- Takes the drive from a belt pulley to a small mitre gear in a robot's wrist. All places are along the shaft, from the wrist centre.
- Mitre gear: bore 6 mm, hub drilled for a 2 mm pin at 14 mm. The middle of its teeth lies at 6.8 mm, and 6.8 mm off the shaft's axis. With a shim, its hub rests against the first bearing.
- Bearings 6 x 15 x 5 mm, from 18.5 to 23.5 and from 43 to 48 mm. A lip seal runs at 35 to 39 mm.
- Pulley: bore 6 mm, 2 mm pin at 54 mm, hub from 48 to 58.5 mm. A cover lies at 59.5 mm.
- A second 6 mm shaft lies at right angles to this one, in line with the wrist centre, and ends 7 mm short of it.
- 0.96 N m at peak, 84 N of belt pull, up to 6,000 turns a minute, both ways.

Every part on this shaft has a 6 mm bore, and the gear's hub already finds its place against a bearing. So no shoulder is needed, and a plain rod will do: cut from bar, faced, chamfered, cross-drilled and ground over its whole length. One grinding pass makes the bearing seats, the seal's track and the hub seats.

It is ground to 6.005 mm, a light press in the bearings. It runs from 7 to 58 mm. That leaves about 6 mm between its end and the other shaft's, and the outer end stays 0.5 mm inside the pulley's hub.

The weakest place is the 2 mm pin hole under the gear. There about 30 mm³ of section resists twist: 960 N mm / 30 mm³ = 32 MPa. The teeth also bend the shaft. They push with 960 N mm / 6.8 mm = 141 N, 7.2 mm from the hole, and only about 9.2 mm³ resists that when the hole's mouths lie outermost: 141 N x 7.2 mm / 9.2 mm³ = 110 MPa. Together that counts as √(110² + 3 x 32²) = 123 MPa. The stress peak at the hole's edge about doubles it, to 250 MPa. Quenched and tempered 42CrMo4 bears about 500 MPa of constant reversing, so there is room.

The part in FreeCAD (millimetres):

```python
"""Cross shaft."""

import FreeCAD as App
import Part
from FreeCAD import Vector

X, Z = Vector(1, 0, 0), Vector(0, 0, 1)
LEAD_IN = 0.5
SNUG = 0.005
HUB_PIN = 2
MITRE_PIN = 14
WRIST_BELT_Z = 54
WRIST_SHAFT = 6

CROSS_SHAFT = (7, WRIST_BELT_Z + 4, (MITRE_PIN, WRIST_BELT_Z))


def pin_holes(shaft):
    return [Part.makeCylinder(HUB_PIN / 2, WRIST_SHAFT + 1, Vector(WRIST_SHAFT / 2 + 0.3, 0, z), -X) for z in shaft[2]]


start, end, _ = CROSS_SHAFT
blank = Part.makeCylinder((WRIST_SHAFT + SNUG) / 2, end - start, Vector(0, 0, start), Z)
blank = blank.makeChamfer(LEAD_IN, [e for e in blank.Edges if isinstance(e.Curve, Part.Circle)])
cuts = pin_holes(CROSS_SHAFT)

result = blank.cut(cuts)
Part.show(result)
```
